- Carries a sampling probe up and down a post.
- Datum: the post's axis.
- Post: 11 across, with a flat 4.5 from the axis along its length; 192 free. The stroke is 156, with 2 left at the top.
- Drive cable: 1.6 across, plastic, 7.6 from the axis on the flat's side, coming from above. It is crimped to the slider and pushes or pulls with up to 4.7 N.
- Probe: 1.6 steel tube, 15 from the axis on the opposite side, reaching 191 below the slider.
- Two finger clamps hold the probe: eyes 1.3 thick, 5.4 wide, with a 1.8 hole, ending 3.5 behind the probe. Their M4 studs point away from the post, with 9 mm nuts.
- Play in the slider may swing the tip by 1 mm at most.
- Runs dry among salty drips. Yearly need: 300.

The tip's swing sets the length. With 0.05 mm of play all round and 32 mm of height, tilt alone moves the tip 0.05 + 191 × 0.1/32 = 0.65 mm to either side. The slider also turns a little on the post's flat: the bore's flat side ends at the reliefs, 2.3 mm from its middle, with 0.03 mm of play there. At worst the slider sits 0.045 mm sideways and 0.022 mm towards the cable, and the tip moves 0.045 + 191 × 0.09/32 + 15 × (0.03 + 0.022)/2.3 = 0.92 mm to either side. That is within 1 mm only at the drawn sizes, and leaves little for wear: 0.01 mm more play all round, from milling or wear, adds 0.2 mm and misses the need. `SLIDER_PLAY` must come down to 0.03 mm, which makes the bore 11.06 mm across with its flat 4.53 mm from the axis. The tip then moves 0.027 + 191 × 0.054/32 + 15 × (0.013 + 0.013)/2.3 = 0.52 mm to either side, and the play may grow by 0.02 mm before it is back at 0.92 mm. The post has room for 34 mm.

Acetal slides dry on the post and resists the drips. The outline, the D-shaped bore, the slits and the window are milled with the piece standing; the probe's 1.7 mm hole is drilled from both ends because it is long and thin. Drilled reliefs clear the corners of the post's flat.

The body is 17 mm round, set 2 mm towards the cable so that its hole has about 2 mm of wall on both sides. A window 4.5 mm high opens that hole, and the cable is crimped flat in there.

An 8 mm wide nose holds the probe. Two 1.5 mm slits take the clamps' eyes, 12.8 mm apart, which leaves 3.8 mm between the nuts for fingers.

CAD program (CadQuery, mm):

```python
"""Slider."""

import cadquery as cq

POST_D = 11
POST_FLAT = 4.5
CAP_D = 17
CAP_Y = 2
SLIDER_H, SLIDER_PLAY, NOSE_W, NOSE_Y, NOSE_BLEND = 32, 0.05, 8, -18.5, 4
RELIEFS, RELIEF_D = [(x, 3.4) for x in (-3.3, 3.3)], 3  # for the corners of the post's flat
SLIT_Z, SLIT_H, SLIT_Y = (9.7, 22.5), 1.5, -11.2
WINDOW_Z, WINDOW_H, WINDOW_Y = 20.3, 4.5, 6.6
CABLE_Y = 7.6
CABLE_HOLE = 1.8
PROBE_Y = -15
PROBE_D = 1.6
PROBE_HOLE = 1.7


def d_bore(d, flat, corner, depth):
    """A round bore with a flat toward +y, as a cutter leaves it."""
    beyond_flat = cq.Workplane("XY").center(0, flat + d / 2).rect(d, d).extrude(depth)
    bore = cq.Workplane("XY").circle(d / 2).extrude(depth).cut(beyond_flat)
    return bore.edges("|Z").edges(">Y").fillet(corner)


def slider_bore():
    return d_bore(POST_D + 2 * SLIDER_PLAY, POST_FLAT + SLIDER_PLAY, 3.1, SLIDER_H)


nose = (
    cq.Workplane("XY")
    .center(0, NOSE_Y / 2)
    .rect(NOSE_W, -NOSE_Y)
    .extrude(SLIDER_H)
    .edges("|Z")
    .edges("<Y")
    .fillet(1)
)
slider = (
    cq.Workplane("XY")
    .center(0, CAP_Y)
    .circle(CAP_D / 2)
    .extrude(SLIDER_H)
    .union(nose)
    .edges("|Z")
    .filter(lambda e: -CAP_D / 2 < e.Center().y < 0)
    .fillet(NOSE_BLEND)
    .cut(slider_bore())
)
slider = slider.cut(cq.Workplane("XY").pushPoints(RELIEFS).circle(RELIEF_D / 2).extrude(SLIDER_H))

for z in SLIT_Z:
    slit = cq.Workplane("XY", origin=(0, NOSE_Y, z)).box(
        2 * NOSE_W, SLIT_Y - NOSE_Y, SLIT_H, centered=(True, False, True)
    )
    slider = slider.cut(slit)

# the cable is crimped flat in here
window = cq.Workplane("XY", origin=(0, WINDOW_Y, WINDOW_Z)).box(
    2 * CAP_D, CAP_D - WINDOW_Y, WINDOW_H, centered=(True, False, False)
)
slider = slider.cut(window)

slider = (
    slider.faces(">Z")
    .workplane(origin=(0, 0, SLIDER_H))
    .pushPoints([(0, CABLE_Y)])
    .hole(CABLE_HOLE, SLIDER_H / 2 + 2)
    .faces(">Z")
    .workplane(origin=(0, 0, SLIDER_H))
    .pushPoints([(0, PROBE_Y + (PROBE_HOLE - PROBE_D) / 2)])
    .hole(PROBE_HOLE)
)

result = slider
```
